This part of a welding clamp carries the screw out over the work. It slides by hand on an upright steel rail, and must lock there by itself once the screw presses, with no latch or tool. Released, it slides freely again.

The rail is 13.5 x 6.5 mm with 2 mm corner radii, its longer side in line with the screw. The screw is Tr10 x 2, parallel to the rail, with its axis 68 mm from the rail's centre. It passes through from above and is turned by hand.

In use the screw pushes the part upward with 1.0 kN; a hard turn makes that 1.5 kN, which mustn't bend it. Count on a friction of only 0.1 between part and rail. Spatter falls on it and it gets knocked about. Four go with each table, 12,000 a year.

Locking comes from cocking: the load tilts the arm until its eye bites on opposite edges of the rail. That works if the eye is lower than 2 x 0.1 x 68 = 13.6 mm. It is 11 mm high, so a friction of 0.081 is enough. The opening has 0.3 mm of play for free sliding.

The beam tapers from 9 mm wide at the rail's centre to 6.5 at the screw, as the bending falls. It is worst where the 5 mm blend at the eye ends: 1.5 kN x 52.7 mm / 143 mm³ = 550 MPa. That needs hardened 42CrMo4.

Forging gives eye, beam and boss in one blank with little waste, and 12,000 a year pays for the dies. The sides have 7° of draft from a parting plane at mid-height. The eye is then milled, because its fit matters, and the 17.5 mm boss is tapped. Zinc plating follows hardening.

CAD program (CadQuery, mm):

```python
"""Clamp arm."""

import cadquery as cq

THROAT = 68
RAIL_W = 13.5
RAIL_T = 6.5
RAIL_R = 2
ARM_H, ARM_DRAFT, ARM_EDGE, ARM_BLEND = 11, 7, 1.5, 5
EYE_L, EYE_W, EYE_R, EYE_PLAY = 25, 16, 5, 0.3
BEAM_ROOT_W, BEAM_TIP_W, BOSS_D = 9, 6.5, 17.5
SPINDLE_D = 10
machined = True

outline = (
    cq.Sketch()
    .rect(EYE_L, EYE_W)
    .vertices()
    .fillet(EYE_R)
    .reset()
    .polygon(
        [
            (0, -BEAM_ROOT_W / 2),
            (THROAT, -BEAM_TIP_W / 2),
            (THROAT, BEAM_TIP_W / 2),
            (0, BEAM_ROOT_W / 2),
            (0, -BEAM_ROOT_W / 2),
        ]
    )
    .push([(THROAT, 0)])
    .circle(BOSS_D / 2)
    .reset()
    .clean()
    .vertices(
        cq.selectors.BoxSelector(
            (EYE_L / 2 - 1, -BEAM_ROOT_W / 2, -1), (THROAT, BEAM_ROOT_W / 2, 1)
        )
    )
    .fillet(ARM_BLEND)
    .reset()
)

arm = (
    cq.Workplane("XY")
    .placeSketch(outline)
    .extrude(ARM_H / 2, taper=ARM_DRAFT)
    .faces(">Z")
    .edges()
    .fillet(ARM_EDGE)
    .mirror("XY", union=True)
)

if machined:
    openings = (
        cq.Sketch()
        .rect(RAIL_W + EYE_PLAY, RAIL_T + EYE_PLAY)
        .vertices()
        .fillet(RAIL_R + EYE_PLAY / 2)
        .reset()
        .push([(THROAT, 0)])
        .circle(SPINDLE_D / 2)  # tapped Tr10 x 2
        .reset()
    )
    arm = arm.cut(cq.Workplane("XY").placeSketch(openings).extrude(ARM_H, both=True))

result = arm
```
